The rear bearing of a foil slitter's pull roller, a 6005 (25 x 47 x 12), sits only 4 mm deep in the steel upright, and a holder behind it must take the rest and keep the bearing in. On the upright's rear face, centred on the shaft, are four M5 threads on a 62 circle; a coupling begins 40 behind that face, standoffs of 16 diameter stand 67.6 from the shaft's axis, and a circlip 33 across is put on the shaft behind the bearing afterwards. The nip's 145 N and up to 194 N from the foil are shared by this bearing and one at the other end, and 40 holders are needed a year.

What the upright leaves of the bearing is 12 - 4 = 8, so the cup's 47 seat is 8 deep. The outer ring is then held between the upright's shoulder and the cup's. The way out at the back has a bore of 41: small enough to hold the outer ring, and large enough to pass the 33 circlip with 4 all round.

The cup is turned from C45, 75 in diameter and 12 thick, and nickel plated. Turning cuts seat and shoulder in one clamping, so they are square to each other, and steel expands like the upright.

The bearing itself centres the cup. Its four screw holes are therefore plain 5.5 clearance holes, and no dowels are needed. With 75 outside, 3.75 of wall stays beyond them.

The load is small: half of 339 N on a seat of 47 × 8 is 0.5 MPa.

The part in CadQuery (millimetres):

```python
"""Bearing cup."""

import cadquery as cq

CLEAR = {3: 3.4, 4: 4.5, 5: 5.5, 6: 6.6, 8: 9}
BEARING = {6002: (15, 32, 9), 6904: (20, 37, 9), 6805: (25, 37, 7), 6706: (30, 37, 4), 6005: (25, 47, 12), 7005: (25, 47, 12), 6007: (35, 62, 14)}  # ISO 15
PLATE = 12
CUP_D = 75
PULL_BEARING_Y, PULL_WAY, CUP_SCREWS = 8, 41, 62
EDGE = 0.5

# Plate with the through way and the bearing seat, open at the bottom
seat = cq.Workplane("XY").circle(BEARING[6005][1] / 2).extrude(PULL_BEARING_Y)
cup = cq.Workplane("XY").circle(CUP_D / 2).circle(PULL_WAY / 2).extrude(PLATE).cut(seat)

# Every corner is broken except the root of the bearing seat
cup = (
    cup.edges("%CIRCLE")
    .filter(lambda e: abs(e.Center().z - PULL_BEARING_Y) > 0.1 or e.radius() < PULL_WAY / 2 + 0.1)
    .chamfer(EDGE)
)

# Screw holes
screws = (
    cq.Workplane("XY")
    .polarArray(CUP_SCREWS / 2, 45, 360, 4)
    .circle(CLEAR[5] / 2)
    .extrude(PLATE)
)
cup = cup.cut(screws)

result = cup
```
